Needed: the shaft of a 350 W servo motor that turns at up to 6000 rpm. Z counts rearward from the motor's mounting face.
- Customer's pulley or coupling: clamps on 9 h6, from z = -25 to -3, and is drawn on with an M3 screw.
- Seal: lips for a 14 mm track, touching between z = -1.5 and 1.5.
- Front bearing: bore 15, z = 5 to 12, holds the shaft both ways.
- Rotor sheets: bore 16, z = 16 to 46, pressed on from the rear; a loose 1.2 mm ring of bore 16.1 lies at each end.
- Rear bearing: bore 8, z = 50 to 57, pushed toward the front with 30 N.
- Encoder hub: bore 6 H6, from z = 65.2 to 74, slid by hand to set a gap, then locked and clocked by an M3 set screw at z = 68.2. A circuit board starts at z = 75.5.
- Loads: 200 N across at the tip, 50 N along, 2.5 N m peak.
- 20,000 a year.

Bending is worst at the shoulder of the 9 mm end: 200 N × 22 mm / (π × 9³ / 32) = 61 MPa. C45 carries this, even if the 0.5 mm root radius doubles it locally. The seal's track needs hardening, and the fits are ground between centres in both ends.

The steps fall away from an 18.5 mm collar, so everything slides on from one end or the other. The collar stops the front bearing at z = 12. A 14.3 mm groove in front takes a circlip, with 0.2 left for a shim against end play.

The rotor seat is 16.05, a press fit of 0.05 that the loose end rings still pass. An 11 mm neck backs the rear bearing.

The stub is 5.99, so the hub slides closely. Its flat lies 2.6 from the axis and is 4 long, longer than the screw's tip, which leaves room to set the gap. The front centre is tapped M3.

CAD program (build123d, mm):

```python
"""Shaft."""

import math
from build123d import *

PILOT_H = 3
LEAD_IN = 0.5
SEAL_ID = 14
FRONT_ID = 15
FRONT_W = 7
FRONT_Z = 5
REAR_ID = 8
REAR_W = 7
REAR_Z = 50
SHAFT_CLIP_T, SHAFT_CLIP_GROOVE, SHAFT_CLIP_SLOT = 1, 14.3, 1.1  # DIN 471 15 x 1
SHIM_T = 0.2  # DIN 988, chosen from 0.1 to 0.5 at assembly: they take up the circlips' play and set the preload
SHAFT_CLIP_Z = FRONT_Z - SHIM_T - SHAFT_CLIP_T
BODY_END = 60.5
SHEET = 0.5
SHEETS = 60
STACK_Z = 16
STACK = SHEET * SHEETS  # stator and rotor are stacked to this height within 0.25, a sheet more or less as the strip runs
ROTOR_SEAT = 16.05
BALANCE_T = 1.2
OUTPUT_D, OUTPUT_L, OUTPUT_ROOT, TIP_THREAD, TIP_SINK, SHAFT_BREAK = 9, 25, 0.5, 6, 3.5, 0.3
REAR_CENTRE = 2.5
JOURNAL_Z, COLLAR_D, NECK_D, STEP_D, STUB_Z, SHAFT_END = 2.3, 18.5, 11, 7.6, 63.5, 72.5
STUB_D = 5.99
STUB_FLAT = 2.6
STUB_FLAT_L = 4
POST_H = 15
HUB_L = 7.5
HUB_SCREW_Z = 3
DISC_T = 1
ARRAY_H = 1.5
MASK_GAP = 0.3
HUB_Z = BODY_END + POST_H - ARRAY_H - MASK_GAP - DISC_T - HUB_L  # from the mounting face; the hub meets no shoulder, and slides 0.7 each way to set the gap
DOWN = (Align.CENTER, Align.CENTER, Align.MAX)


def tan(degrees):
    return math.tan(math.radians(degrees))


def section(points):
    """Half section (radius, z) of a round body; a third number rounds that corner."""
    with BuildSketch(Plane.XZ) as half:
        Polygon(*[p[:2] for p in points], align=None)
        for r, z, radius in (p for p in points if len(p) == 3):
            fillet(half.vertices().sort_by_distance((r, z, 0))[0], radius)
    return half.sketch


def drill_hole(d, depth):
    """Down from z = 0, with the drill's point."""
    with BuildPart() as hole:
        revolve(section([(0, 0), (d / 2, 0), (d / 2, -depth), (0, -depth - d / 2 / tan(70))]), Axis.Z)
    return hole.part


def drilled(d, pitch, thread):
    """A blind tapped hole down from z = 0: the thread at its major diameter, then the tap drill."""
    with BuildPart() as hole:
        Cylinder(d / 2, thread, align=DOWN)
        add(drill_hole(d - pitch, thread + 3 * pitch))
    return hole.part


def shaft_steps():
    """(diameter, where it starts), from the tip to the encoder's stub."""
    return [(OUTPUT_D, -OUTPUT_L), (SEAL_ID, -PILOT_H), (FRONT_ID, JOURNAL_Z), (COLLAR_D, FRONT_Z + FRONT_W), (ROTOR_SEAT, STACK_Z - BALANCE_T),
            (NECK_D, STACK_Z + STACK + BALANCE_T), (REAR_ID, REAR_Z), (STEP_D, REAR_Z + REAR_W + LEAD_IN), (STUB_D, STUB_Z)]


def shaft_lengths():
    """(diameter, start, end, chamfer at the start, chamfer at the end) of each step."""
    steps = shaft_steps()
    edge = lambda d, beside, size: size if d - beside > 2 * LEAD_IN else max(0, (d - beside) / 2)
    return [(d, start, end, edge(d, before, SHAFT_BREAK if before else LEAD_IN), edge(d, after, SHAFT_BREAK))
            for (d, start), (after, end), (before, _) in zip(steps, [*steps[1:], (0, SHAFT_END)], [(0, 0), *steps])]


with BuildPart() as shaft:
    for d, start, end, first, last in shaft_lengths():
        rim = [(d / 2 - first, start), (d / 2, start + first), (d / 2, end - last), (d / 2 - last, end)]
        revolve(section([(0, start), *dict.fromkeys(rim), (0, end)]), Axis.Z)
    fillet([e for e in shaft.edges().filter_by(GeomType.CIRCLE).filter_by_position(Axis.Z, -PILOT_H, -PILOT_H) if e.radius < OUTPUT_D / 2 + 1], OUTPUT_ROOT)
    with BuildSketch(Plane.XY.offset(SHAFT_CLIP_Z)):  # circlip groove
        Circle(FRONT_ID)
        Circle(SHAFT_CLIP_GROOVE / 2, mode=Mode.SUBTRACT)
    extrude(amount=SHAFT_CLIP_SLOT, mode=Mode.SUBTRACT)
    with Locations(Location((0, 0, -OUTPUT_L), (180, 0, 0))):  # M3 in a 60 degree centre, to draw a pulley on
        add(drilled(3, 0.5, TIP_THREAD), mode=Mode.SUBTRACT)
        Cone(0, TIP_SINK / 2, TIP_SINK / 2 / tan(30), align=DOWN, mode=Mode.SUBTRACT)
    with Locations((0, 0, SHAFT_END)):  # the second centre, for turning and grinding
        Cone(0, REAR_CENTRE / 2, REAR_CENTRE / 2 / tan(30), align=DOWN, mode=Mode.SUBTRACT)
    with Locations((STUB_FLAT, 0, HUB_Z + HUB_SCREW_Z)):  # flat for the hub's set screw
        Box(STUB_D, STUB_D, STUB_FLAT_L, align=(Align.MIN, Align.CENTER, Align.CENTER), mode=Mode.SUBTRACT)

result = shaft.part
```
